A small robot's front castor hangs on a rocking steel cross shaft. This arm joins the two. Dimensions are from the shaft's axis, in the level position.
- Shaft: a flat on top, 6 mm above the axis and 10.6 mm wide fore and aft. It is 25.2 mm long across the robot; beyond it the shaft is 16 mm round. Two M5 screws come up through it, 6.5 mm either side of the middle, and stand 13 mm out of the flat.
- Castor: M8 × 15 stem, pointing up, 58 mm ahead; its shoulder bears 16 mm above the axis. The wheels trail 19 mm and swivel all round.
- Load: 255 N upward at the wheels, if the robot is tipped onto this castor.
- Motion: the nose rocks 3.9° up and 5.5° down.
- Room: a slot 31 mm wide, ending 75 mm ahead. Ballast lies 34 mm above the axis from 8 mm behind to 17 mm ahead, and a circuit board 41 mm above it further forward. The wall of a battery tray stands 10.5 mm behind the axis, from 14 to 34 mm above it.
- Indoor floors, damp mopping; 3,000 a year.

The load acts up to 77 mm ahead of the shaft when the castor points forward, so this is a short cantilever. I mill it from 6061-T6 flat bar, 25 mm wide, which drops into the 25.2 mm flat and leaves 3 mm on each side of the slot.

The nose is 14 mm thick. Where it meets the foot, the moment is 255 × 61 = 15.6 N m on a 25 × 14 section: 19 MPa. The thickness is there for the M8 thread, which runs right through and holds the stem over 14 mm.

At the rear the bar steps down 10 mm to a foot that sits on the shaft's flat, with a 7 mm radius in the corner. The castor tries to pry that foot off about the flat's rear edge, 5.3 mm behind the screws: 255 × 82 / 5.3 = 3.9 kN on two M5 screws. Their threads are therefore 15 mm deep in the aluminium, and the screws use 13 of it. The top is flat, 30 mm above the axis, which leaves 4 mm under the ballast for rocking. The rear face leans 2 mm forward at the top, so it stays 2 mm off the battery tray when the nose is up.

The part in FreeCAD (millimetres):

```python
"""Castor arm, in the robot's coordinates: the shaft's axis lies along x at y = -82, z = 44; ahead is -y, and z is up."""

import FreeCAD as App
import Part
from FreeCAD import Vector

SIDES = (-1, 1)
PITCH = {2: 0.4, 3: 0.5, 4: 0.7, 5: 0.8, 6: 1, 8: 1.25}  # ISO metric coarse
CASTORS = [(0, -140), (-54, 135), (54, 135)]
CHASSIS_Z = 60
SHAFT_FLATS = 12
ARM_W = 25
ARM_Y = -82
ARM_Z = 44
ARM_THREAD = 15
CASTOR_ARM_T = 14
CASTOR_ARM_NOSE = 11
CROSS_D = 16
CROSS_SCREW_X = 6.5

UP = Vector(0, 0, 1)


def drill(shape, places, d, depth):
    """Holes along the shanks of screws that stand at these places."""
    return shape.cut([Part.makeCylinder(d / 2, depth, at, UP) for at in places])


def tap_blind(shape, places, d, depth):
    """Tapped holes, drilled three pitches deeper."""
    shape = drill(shape, places, d, depth)
    return drill(shape, places, d - PITCH[d], depth + 3 * PITCH[d])


CASTOR_ARM_THREADS = [Vector(s * CROSS_SCREW_X, ARM_Y, ARM_Z + SHAFT_FLATS / 2) for s in SIDES]
STEM_THREAD = Vector(*CASTORS[0], CHASSIS_Z)


def castor_arm_body():
    seat, top, nose, heel = ARM_Z + SHAFT_FLATS / 2, CHASSIS_Z + CASTOR_ARM_T, CASTORS[0][1] - CASTOR_ARM_NOSE, ARM_Y + CROSS_D / 2
    hollow = (ARM_Y - CROSS_D, CHASSIS_Z)
    outline = [(nose, CHASSIS_Z), hollow, (heel - CROSS_D, seat), (heel, seat), (heel - 2, top), (nose, top)]
    side = Part.makePolygon([Vector(-ARM_W / 2, y, z) for y, z in outline + outline[:1]])
    body = Part.Face(side).extrude(Vector(ARM_W, 0, 0))
    bend = [e for e in body.Edges if e.CenterOfMass.distanceToPoint(Vector(0, *hollow)) < 0.01]
    return body.makeFillet(7, bend)


arm = castor_arm_body()
arm = tap_blind(arm, CASTOR_ARM_THREADS, 5, ARM_THREAD)
arm = drill(arm, [STEM_THREAD], 8, CASTOR_ARM_T)

result = arm
Part.show(result)
```
